Please design the piece that joins a bolting pad to the hull's skin. A tubular guard with lamps hangs ahead of the hull on four such pads and a post; this is the upper one, one on each side, two a year.

The datum is the hull's axis, seen from the front. The skin is a cylinder of 700 mm radius in 3 mm aluminium, with a 6 mm rib behind it in the pad's middle plane. The pad is aluminium, 64 mm high and 112 mm fore and aft. The centre of its back lies 584 mm out and 594 mm above the axis, and faces inward, 6.5° below horizontal. M8 nuts sit on that back, 42 mm ahead of and behind the middle, and need a spanner.

The guard's weight and knocks put 600 N fore or aft on the pad, and 200 N down. Indoors, painted.

The awkward load is the 600 N fore and aft, because it bends a flat gusset across its thickness. From the pad's bolted face to the plate's far end is about 180 mm, so the root sees 108 N m. At 78 mm width, 15 mm plate has 78 × 15² / 6 = 2,925 mm³ and 37 N/mm². An 8 mm plate would see 130 N/mm², too much for 5052 beside a weld.

So it is one laser-cut plate, 15 mm thick, in the same plane as the rib, which backs up the skin against the load down, but hardly against the one fore and aft. It starts 56 mm wide, leaving 4 mm of pad above and below for the weld, and widens toward the hull. The far end stands on an 8 mm doubler on the skin and follows its 708 mm radius. Since it meets the doubler at a slant, the seam there is 119 mm long.

Without the doubler the skin would be too weak. Square to the slanted seam the 600 N would have a lever of 128 mm, so 77 N m would bend the skin along 124 mm, half to each side. In the 3 mm skin alone that is 38,500 / (124 × 3² / 6) = 207 N/mm²; the 6 mm rib, bent across its own thickness, would see 103 N/mm² if it took everything. So the hull's designer is asked for an 8 mm doubler of 5052 under each plate, 100 mm fore and aft and 170 mm round the hull, welded to the skin all round. Its middle lies in the rib's plane, 55° above the horizontal through the hull's axis. It goes on before the hull's bow flange, which stands only 14 mm ahead of its edge.

On the doubler the lever is 122 mm, and the flange is so near that it may draw all 73 N m to its side. The doubler then sees 73,200 / (119 × 8² / 6) = 58 N/mm², under the 65 or so at which 5052 yields beside a weld. Its fore edge, 50 mm from the rib, pushes with 73,200 / 50 = 1,460 N on the 14 mm of skin before the flange. Held at both ends, that strip sees 1,460 × 7 / (170 × 3² / 6) = 40 N/mm².

The nuts stand 42 mm from the middle and the plate takes up 7.5 mm, so a spanner has room.

CAD program (build123d, mm):

```python
"""Upper lug, the port one, seen from the front. X = 0 is the hull's middle and Y = 0 the ground, 678 below the hull's axis; Z is the plate's thickness."""

import math
from build123d import *

RAIL = 50
PAD_T = 8
BRACE_LUG_T = 15
HULL_DOUBLER_T = 8  # welded to the skin under the lug; a piece of the hull
HULL_Z = 678
HULL_R, SKIN, BILGE, WALL_X, WALL_FOOT = 700, 3, 33, 557.5, 500
GUARD_X = 1088
KNEE_Y = 80
KNEE_Z = 1330
UPPER_END = (600, 1274)
UP = (0, 0, 1)


def polar(r, angle, x=0, y=0):
    return x + r * math.cos(math.radians(angle)), y + r * math.sin(math.radians(angle))


def tan(angle):
    return math.tan(math.radians(angle))


def corners(points, closed=False):
    """Lines and arcs through corners: (x, y), (x, y, radius) or (Vector, radius)."""
    rows = [(p[0], p[1]) if isinstance(p[0], Vector) else (Vector(p[0], p[1]), p[2] if len(p) > 2 else 0) for p in points]
    turns = []
    for k, (p, r) in enumerate(rows):
        if not r or not closed and k in (0, len(rows) - 1):
            turns.append((p, None, p))
            continue
        a, b = (rows[k - 1][0] - p).normalized(), (rows[(k + 1) % len(rows)][0] - p).normalized()
        half = math.radians(a.get_angle(b)) / 2
        turns.append((p + a * (r / math.tan(half)), p + (a + b).normalized() * (r / math.sin(half) - r), p + b * (r / math.tan(half))))
    edges = []
    for k, (start, middle, end) in enumerate(turns):
        if middle is not None:
            edges.append(Edge.make_three_point_arc(start, middle, end))
        if (closed or k < len(turns) - 1) and ((after := turns[(k + 1) % len(turns)][0]) - end).length > 1e-6:
            edges.append(Edge.make_line(end, after))
    return edges


def outline(points):
    """A face in XY through corners with their radii."""
    turn = sum(a[0] * b[1] - a[1] * b[0] for a, b in zip(points, [*points[1:], points[0]]))
    return Face(Wire(corners(points if turn > 0 else points[::-1], True)))


def beside(line, offset):
    """The corners of a line that runs so far to the left of the given one."""
    spots = [Vector(p[0], p[1]) for p in line]
    ways = [(b - a).normalized() for a, b in zip(spots, spots[1:])]
    out = []
    for p, row, a, b in zip(spots, line, [ways[0], *ways], [*ways, ways[-1]]):
        q = p + Vector(-a.Y - b.Y, a.X + b.X) * (offset / (1 + a.dot(b)))
        out.append((q.X, q.Y, row[2] - math.copysign(1, a.cross(b).Z) * offset if len(row) > 2 and row[2] else 0))
    return out


SHELL_MID = HULL_R - SKIN / 2
BILGE_AT = polar(SHELL_MID, -BILGE, 0, HULL_Z)
WALL_LINE = [(WALL_FOOT, RAIL + SKIN / 2), (WALL_X, RAIL + SKIN / 2, 6), (WALL_X, BILGE_AT[1] - (BILGE_AT[0] - WALL_X) / tan(BILGE), 6), BILGE_AT]
KNEE = Vector(GUARD_X, KNEE_Y, KNEE_Z)
UPPER_TIP = Vector(UPPER_END[0], KNEE_Y, UPPER_END[1])


def hull_shape(inset=0):
    """The section of the skin, so far inside its outer face."""
    wall = beside([(WALL_X, 0), *WALL_LINE[2:]], inset - SKIN / 2)
    left = [(-x, z, r) for x, z, r in wall]
    return Face(Wire([*corners([*left[::-1], *wall]), Edge.make_three_point_arc(wall[-1][:2], (0, HULL_Z + HULL_R - inset), left[-1][:2])]))


def lug(tip, way):
    """A gusset from the back of a pad to the doubler on the skin."""
    side = Vector(-way.Y, way.X)
    back = tip + way * PAD_T
    with BuildPart() as p:
        spots = [back + side * 28, back - side * 28, back + way * 260 - side * 45, back + way * 260 + side * 45]
        extrude(outline([(v.X, v.Y) for v in spots]), BRACE_LUG_T)
        extrude(hull_shape(), BRACE_LUG_T, UP, mode=Mode.SUBTRACT)
        with Locations((0, HULL_Z)):  # room for the doubler
            Cylinder(HULL_R + HULL_DOUBLER_T, 3 * BRACE_LUG_T, mode=Mode.SUBTRACT)
    return p.part


def flat_way(start, end):
    return Vector(end.X - start.X, end.Z - start.Z).normalized()


way = flat_way(KNEE, UPPER_TIP)

result = lug(Vector(UPPER_END) + way * PAD_T, way)
```
